- Carries one side of the deck of a small delivery vehicle, lengthwise over its equipment bay. Datum: the middle of its length, at its top face.
- Below, it stands on two 25 mm square steel posts at 180 mm to each side of the middle. Their ends are 25 mm under the datum.
- Two 25 mm square cross beams meet its inner flank at the same places, level with it. The whole frame is welded and coated.
- The deck's underside is 1.5 mm above it. Four M6 screws come down at ±160 and ±230 mm, and nobody can reach the far side with a spanner. Users also bolt loads to these points.
- A plastic wheel guard lies against its underside from ±200 mm outward, each held by a 4.2 mm tapping screw at ±216 mm.
- Load: 1.6 kN at any point.
- Outdoors, with road splash; 200 a year.

The neighbours set a depth of 25 mm and call for a weldable steel, so this is a length of 25 × 25 × 1.5 mm square tube in S235, sawn and drilled. It needs no tool and no bend.

The worst load stands midway between the posts: 1.6 kN × 360/4 = 144 N m. The tube's section modulus is about 990 mm³, which gives 146 MPa against a yield of 235.

The length is 490 mm, so 15 mm of tube remains past the outer screws. Since a nut can't be held from inside, the top wall has four 9 mm holes for M6 blind rivet nuts, each with a small countersink. A flat nut head 1.5 mm thick fills the gap up to the deck, so a tightened screw doesn't bend the sheet. Two 3.2 mm holes in the bottom wall are pilots for the guards' tapping screws.

The part in CadQuery (millimetres):

```python
"""Deck bearer. The origin is on the tube's centre line, 12.5 below the datum at its top face."""

import cadquery as cq

ENDS = (-1, 1)  # front, rear
LEAD_IN = 0.5
SIDE_SCREW_XS = (-230, -160, 160, 230)
TUBE = 25
TUBE_WALL = 1.5
TUBE_R = 2.5
BEARER_L = 490
RIVET_NUT_D = 9
LINER_SCREW_X = 216
LINER_PILOT = 3.2


def square_tube(length):
    """Tube along x."""
    bore = TUBE - 2 * TUBE_WALL
    inside = cq.Workplane("XY").box(length, bore, bore).edges("|X").fillet(TUBE_R - TUBE_WALL)
    return cq.Workplane("XY").box(length, TUBE, TUBE).edges("|X").fillet(TUBE_R).cut(inside)


def make_deck_bearer():
    """Holes are through one wall. Those for rivet nuts are countersunk."""
    return (
        square_tube(BEARER_L)
        .faces(">Z")
        .workplane(origin=(0, 0, 0))
        .pushPoints([(x, 0) for x in SIDE_SCREW_XS])
        .cskHole(RIVET_NUT_D, RIVET_NUT_D + 2 * LEAD_IN, 90, depth=TUBE / 2)
        .faces("<Z")
        .workplane(origin=(0, 0, 0))
        .pushPoints([(end * LINER_SCREW_X, 0) for end in ENDS])
        .hole(LINER_PILOT, depth=TUBE / 2)
    )


result = make_deck_bearer()
```
